The cat's eyes are pictures on two small screens, set well behind its face. We need a clear piece for each eye that makes the picture fill the eye, also when it is seen from the side. Two per cat, 60,000 a year.

Measure from the screen's front, along the eye's axis. A carrier ring surrounds the way to the screen: its bore is 16 mm at the screen and 18.8 mm at its front end, 3.7 mm out, where the ring is 21.4 mm outside. The face shell's inner side is at 4.9 mm, with an eye hole that narrows from 19.3 to 19.1 mm. Behind that hole a bore of 22 mm is free. The fur's edge lies about 12 mm out.

A soft coloured ring, 15 mm inside, 18.8 outside and 1 mm thick, has to sit round the eye 11 mm out and must not shift. Fingers will poke the eye; take 70 N inward. None of that may reach the screen, and the eye must not come out when picked at.

A hollow cover would leave the picture small and deep in a tube, so I use a solid lens, which enlarges it to fill the dome. It starts 0.2 mm off the screen and ends in a dome of 12 mm radius, 17.5 mm out and well past the fur.

It is clear acrylic. A solid 17 mm thick would cool slowly in a mould and sink, which distorts the picture. So each lens is turned from rod and polished, which is slower at 60,000 a year but gives a clean surface.

The rear is a cone, 15 mm across at the screen and 18.2 at the flange, to follow the carrier's bore. The flange is 21.6 mm across and 1.2 thick, and is trapped between carrier and face. It can't pass the 19.1 mm hole, and a 70 N poke goes into the carrier's ring at under 1 MPa instead of into the screen.

The 19 mm shank fills the eye hole. A groove 1.1 mm wide, cut down to 15 mm, holds the coloured ring, which is stretched over the dome.

The part in CadQuery (millimetres):

```python
"""Eye dome. Z runs outward along the eye's axis; the screen's front is at z = 43."""

import math
import cadquery as cq

EYE_X = 55
EYE_D = 19
PLAY = 0.2
SKULL_X = (-30, 50.5)
SKULL_WALL = 2.6
CARRIER_X = 43
DOME_T, DOME_RISE, DOME_R, DOME_FLANGE, WINDOW_D = 1.2, 5.5, 12, 21.6, 16  # the window is the part of the screen that shows
IRIS_X = 54
IRIS_D = 15
IRIS_GROOVE = 1.1
LENS_FOOT, LENS_X = (WINDOW_D - 1, EYE_D - 0.8), CARRIER_X + PLAY  # its cone, from the screen to the flange
FACE_IN = SKULL_X[1] - SKULL_WALL


def dome_depth(d):
    """How far the dome has fallen from its top at a diameter."""
    return DOME_R - math.sqrt(DOME_R**2 - d**2 / 4)


r, back, top = EYE_D / 2, FACE_IN - DOME_T, EYE_X + DOME_RISE
lens = (
    cq.Workplane("XZ")
    .moveTo(0, top)
    .lineTo(0, LENS_X)
    .lineTo(LENS_FOOT[0] / 2, LENS_X)
    .lineTo(LENS_FOOT[1] / 2, back)
    .lineTo(DOME_FLANGE / 2, back)
    .lineTo(DOME_FLANGE / 2, FACE_IN)
    .lineTo(r, FACE_IN)
    .lineTo(r, top - dome_depth(EYE_D))
    .threePointArc((r / 2, top - dome_depth(EYE_D / 2)), (0, top))
    .close()
    .revolve(360, (0, 0), (0, 1))
)
groove = (
    cq.Workplane("XY")
    .workplane(offset=IRIS_X)
    .circle(EYE_D)
    .circle(IRIS_D / 2)
    .extrude(IRIS_GROOVE)
)

result = lens.cut(groove)
```
